The worker's fingers on the control levers are a hand's width from the tongs of a sack clamp. We need a barrier between them.

Zero is the clamp's middle at the height of the jaw shafts; y is negative toward the worker. The clamp's cheeks are 356.5 mm apart inside, with M5 screw holes at y = −142, z = 82 and 120 mm. The deck's underside is at z = 145, with 7 mm radii in its corners.

Worker's side: two valves with their backs at y = −158, from x = 38 to 106 mm each side, and a regulator between them with its back at −190. Tongs' side: hubs that reach y = −150, from x = ±35 mm outward, on a shaft 35 mm thick at y = −120, and in the middle, within x = ±31.5, levers that swing out to −183.5. Bearings fill the lower corners beyond x = ±145, up to z = 51. Open jaws rise to z = −13. It goes in from below, before the jaws, and must be replaceable. We need 200 a year.

Between the hubs and the valves there are 8 mm, so only thin sheet fits: S235, 1.52 mm. It carries no load beyond a push of the hand.

The wings run at y = −155.8, 5 mm from the hubs and 1.4 from the valves. In the middle the levers swing further out than that, so the sheet steps forward into a nose, 72.5 mm wide and at y = −187.2. It passes between the two valves and clears the levers by 3 mm.

A floor 62 mm wide closes the nose from below at z = 14, some 26 mm over the open jaws. The top stops at z = 138, under the deck's bend radii. The lower corners are cut away for the bearings.

At each end a tab lies along the cheek and takes two M5 screws with nuts, so the guard can be replaced without cutting a weld. Laser cutting and seven bends make it, the floor's bend last.

The part in CadQuery (millimetres):

```python
"""Front guard. Stands from cheek to cheek between the hand levers and the tongs."""

import cadquery as cq

PLATE_5 = 4.76
METRIC = {4: (0.7, 3.3, 4.5), 5: (0.8, 4.2, 5.5), 6: (1, 5, 6.6), 8: (1.25, 6.8, 9), 10: (1.5, 8.5, 11), 12: (1.75, 10.2, 13.5)}  # pitch, tap drill, clearance hole
DECK_TOP = 150
DECK_W = 366
DECK_T = PLATE_5
BEND_R = 7
THIN, THIN_R = 1.52, 2  # the sheet's thickness, and the inside radius of its bends
NOSE_W, NOSE_Y, WING_Y, TAB_Y = 71, -187.2, -155.8, -130  # the front guard's middle line: round the far levers, behind the valves, along the cheeks
GUARD_FOOT, GUARD_TOP, GUARD_CUT = 14, DECK_TOP - DECK_T - BEND_R, (142, 64)  # its floor, 26 over the open jaws; its top; its corners, cut away for the bearing units
SILL_W, SILL_Y = 62, -139  # the floor of its nose
CHEEK_SCREWS = ((-142, 82), (-142, 120))

GUARD_EDGE = GUARD_FOOT + THIN / 2 + THIN_R  # the front guard's lower edge, where its sill's bend begins
HALF_T = THIN / 2
OUTER_R = THIN_R + THIN  # the outside radius of the bends
NOSE_X = NOSE_W / 2
TAB_X = DECK_W / 2 - DECK_T - HALF_T

# the right half of the guard, from the middle of the nose to the cheek and back
half = (
    cq.Workplane("XY", origin=(0, 0, GUARD_EDGE))
    .moveTo(0, NOSE_Y - HALF_T)
    .lineTo(NOSE_X + HALF_T - OUTER_R, NOSE_Y - HALF_T)
    .tangentArcPoint((OUTER_R, OUTER_R))
    .lineTo(NOSE_X + HALF_T, WING_Y - HALF_T - THIN_R)
    .tangentArcPoint((THIN_R, THIN_R))
    .lineTo(TAB_X + HALF_T - OUTER_R, WING_Y - HALF_T)
    .tangentArcPoint((OUTER_R, OUTER_R))
    .lineTo(TAB_X + HALF_T, TAB_Y)
    .lineTo(TAB_X - HALF_T, TAB_Y)
    .lineTo(TAB_X - HALF_T, WING_Y + HALF_T + THIN_R)
    .tangentArcPoint((-THIN_R, -THIN_R))
    .lineTo(NOSE_X - HALF_T + OUTER_R, WING_Y + HALF_T)
    .tangentArcPoint((-OUTER_R, -OUTER_R))
    .lineTo(NOSE_X - HALF_T, NOSE_Y + HALF_T + THIN_R)
    .tangentArcPoint((-THIN_R, -THIN_R))
    .lineTo(0, NOSE_Y + HALF_T)
    .close()
    .extrude(GUARD_TOP - GUARD_EDGE)
)
corner = (
    cq.Workplane("XY")
    .box(DECK_W, DECK_W, GUARD_TOP, centered=(False, True, False))
    .translate((GUARD_CUT[0], WING_Y, GUARD_CUT[1] - GUARD_TOP))
)

# the front of the nose, bent back into its floor
sill = (
    cq.Workplane("YZ")
    .moveTo(NOSE_Y - HALF_T, GUARD_TOP)
    .lineTo(NOSE_Y - HALF_T, GUARD_FOOT - HALF_T + OUTER_R)
    .tangentArcPoint((OUTER_R, -OUTER_R))
    .lineTo(SILL_Y, GUARD_FOOT - HALF_T)
    .lineTo(SILL_Y, GUARD_FOOT + HALF_T)
    .lineTo(NOSE_Y + HALF_T + THIN_R, GUARD_FOOT + HALF_T)
    .tangentArcPoint((-THIN_R, THIN_R))
    .lineTo(NOSE_Y + HALF_T, GUARD_TOP)
    .close()
    .extrude(SILL_W / 2, both=True)
)

screws = (
    cq.Workplane("YZ")
    .pushPoints(CHEEK_SCREWS)
    .circle(METRIC[5][2] / 2)
    .extrude(DECK_W, both=True)
)

guard = half.cut(corner).mirror("YZ", union=True).union(sill).cut(screws)

result = guard
```
